In the last planetary stage of a winch, three planets turn on 11.98 mm pins whose near ends sit in a carrier; this part holds the far ends. The pins stand at 38.25 mm radius, and midway between them the carrier has three posts with M6 threads at 43.5 mm radius, whose end faces are the datum. A sun gear 30 mm across passes through the middle, a thrust washer of 47.4 mm runs on the outer face with the next carrier only 1 mm away, and the ring gear's teeth begin at 61.5 mm radius. Each pin carries 7.4 kN, about half of it at this end, in grease, and 3,000 are needed a year.

Held at one end only, the pins would bend and tilt the planets, so a flat disc ties the far ends to the posts. It is S355, 5 mm thick: half a pin's load on the hole is 3,700 / (12 x 5) = 62 MPa.

The disc is 108 mm across. That leaves 9.8 mm of metal outside the pin holes and 7.5 mm of room to the ring gear. The 31 mm bore clears the sun by 0.5 mm all round and still gives the washer a broad face.

With the next carrier 1 mm away nothing may stand proud, so the three M6 screws are countersunk. I laser cut the outline and bore, then drill. The pin holes are reamed to 11.95 mm, 0.03 mm under the pins, for a press fit; a laser edge would be too rough for that.

The model, in OpenSCAD:

```openscad
// Output cheek.

$fn = 96;

SCREW = 6;
CLEAR = 6.6;  // clearance hole
MODULE = 1.5;
SUN = 18;
PLANET = 33;
ORBIT = MODULE * (SUN + PLANET) / 2;
CARRIER_BORE = 31;
OUTPUT_R = 54;
OUTPUT_CHEEK = 5;
OUTPUT_PIN = 12;
POST_R = 43.5;
PIN_UNDER = 0.02;
PRESS = 0.03;
eps = 0.01;

module polar_array(r, start, count) {
    for (i = [0 : count - 1])
        rotate(start + i * 360 / count)
            translate([r, 0, 0])
                children();
}

module carrier_disc(r, t, bore, pin) {
    linear_extrude(t)
        difference() {
            circle(r, $fn = 192);
            circle(d = bore);
            polar_array(ORBIT, 0, 3)
                circle(d = pin - PIN_UNDER - PRESS);
        }
}

// 90 degree countersunk through hole, sunk from the top face at z = t
module csk_hole(d, csk_d, t) {
    translate([0, 0, -eps])
        cylinder(d = d, h = t + 2 * eps);
    translate([0, 0, t - csk_d / 2])
        cylinder(r1 = 0, r2 = csk_d / 2 + eps, h = csk_d / 2 + eps);
}

module cheek() {
    difference() {
        carrier_disc(OUTPUT_R, OUTPUT_CHEEK, CARRIER_BORE, OUTPUT_PIN);
        polar_array(POST_R, 60, 3)
            csk_hole(CLEAR, 2.24 * SCREW, OUTPUT_CHEEK);
    }
}

cheek();
```
